Please design the lower anchor of the lift actuator that raises a patient on a gait trainer. It sits on the rear face of a square aluminium column, 76.2 mm wide with a 7.94 mm wall, which you may drill and tap.

Take the actuator's pin axis as datum. It is horizontal, parallel to the column's face and 32 mm from it. The actuator's eye is 28 mm wide with a 14 mm radius about the pin. The gearbox begins 18 mm above the pin and comes within 6 mm of the column. Below the pin there is free room for 60 mm.

The pin is a shoulder screw: shoulder 10 × 40 mm, then an M8 thread 13 mm long, of which the first 2.8 mm is a plain undercut. The actuator pushes up with at most 4,500 N, so the anchor is pressed down. Volume: 5 a year.

The thrust acts 32 mm off the column, so besides 4,500 N downward there is a moment of 144 N m that peels the anchor's top away. The gearbox stops me from reaching higher than 18 mm, so I end the block 14 mm above the pin and run it 36 mm below, to gain its lever there.

Two M8 screws hold it, at pin height and 26 mm lower. Pivoting on the bottom edge, the upper one takes about 3.7 kN. Their heads sink into the 16 mm base, as the eye swings 2 mm above it.

The slot is 29 mm wide, 1 mm more than the eye. With 11 mm lugs, the 40 mm shoulder spans the slot and one lug, and the thread enters the other. The threaded lug bears 2,250 N on 8 × 8.2 mm, about 34 MPa, so 6061 is ample. It is milled from plate, with the pin's holes drilled in line.

The model, in FreeCAD:

```python
"""Clevis. Its base lies on z = 0, the column's face; its pin runs along y at x = 0, z = 32, and x points up."""

import FreeCAD as App
import Part
from FreeCAD import Vector

CLEAR = {3: 3.4, 4: 4.5, 5: 5.5, 6: 6.6, 8: 9, 10: 11}
COUNTERBORE = {5: (9.5, 5.5), 6: (11, 6.5), 8: (15, 8.5)}
JACK_PIN = 10
JACK_EYE = 28
CLEVIS_REACH, CLEVIS_NOSE, CLEVIS_BASE, CLEVIS_GAP, CLEVIS_LUG = 32, 13, 16, JACK_EYE + 1, 11
CLEVIS_ENDS, CLEVIS_SCREWS = (-36, 14), (-26, 0)  # along the actuator from its pin
Y, Z = Vector(0, 1, 0), Vector(0, 0, 1)


def drilled(shape, d, depth, point, way):
    """A hole from a point on a face; way points out of the work."""
    return shape.cut(Part.makeCylinder(d / 2, depth, point, way * -1))


def counterbored(shape, m, depth, point, way):
    shape = drilled(shape, CLEAR[m], depth, point, way)
    return drilled(shape, *COUNTERBORE[m], point, way)


def pin_holes(shape, at):
    """The actuator's shoulder screw passes one lug and screws into the other."""
    for way, d in ((Y * -1, JACK_PIN + 0.1), (Y, 8)):
        shape = drilled(shape, d, CLEVIS_LUG, way * (CLEVIS_GAP / 2 + CLEVIS_LUG) + at, way)
    return shape


width = CLEVIS_GAP + 2 * CLEVIS_LUG
height = CLEVIS_REACH + CLEVIS_NOSE
clevis = Part.makeBox(CLEVIS_ENDS[1] - CLEVIS_ENDS[0], width, height, Vector(CLEVIS_ENDS[0], -width / 2, 0))
upright = [e for e in clevis.Edges if e.BoundBox.ZLength > height / 2]
clevis = clevis.makeFillet(2, upright)
clevis = clevis.cut(Part.makeBox(100, CLEVIS_GAP, CLEVIS_REACH, Vector(-50, -CLEVIS_GAP / 2, CLEVIS_BASE)))
for x in CLEVIS_SCREWS:
    clevis = counterbored(clevis, 8, CLEVIS_BASE, Vector(x, 0, CLEVIS_BASE), Z)
clevis = pin_holes(clevis, Z * CLEVIS_REACH)

result = clevis.removeSplitter()
Part.show(result)
```
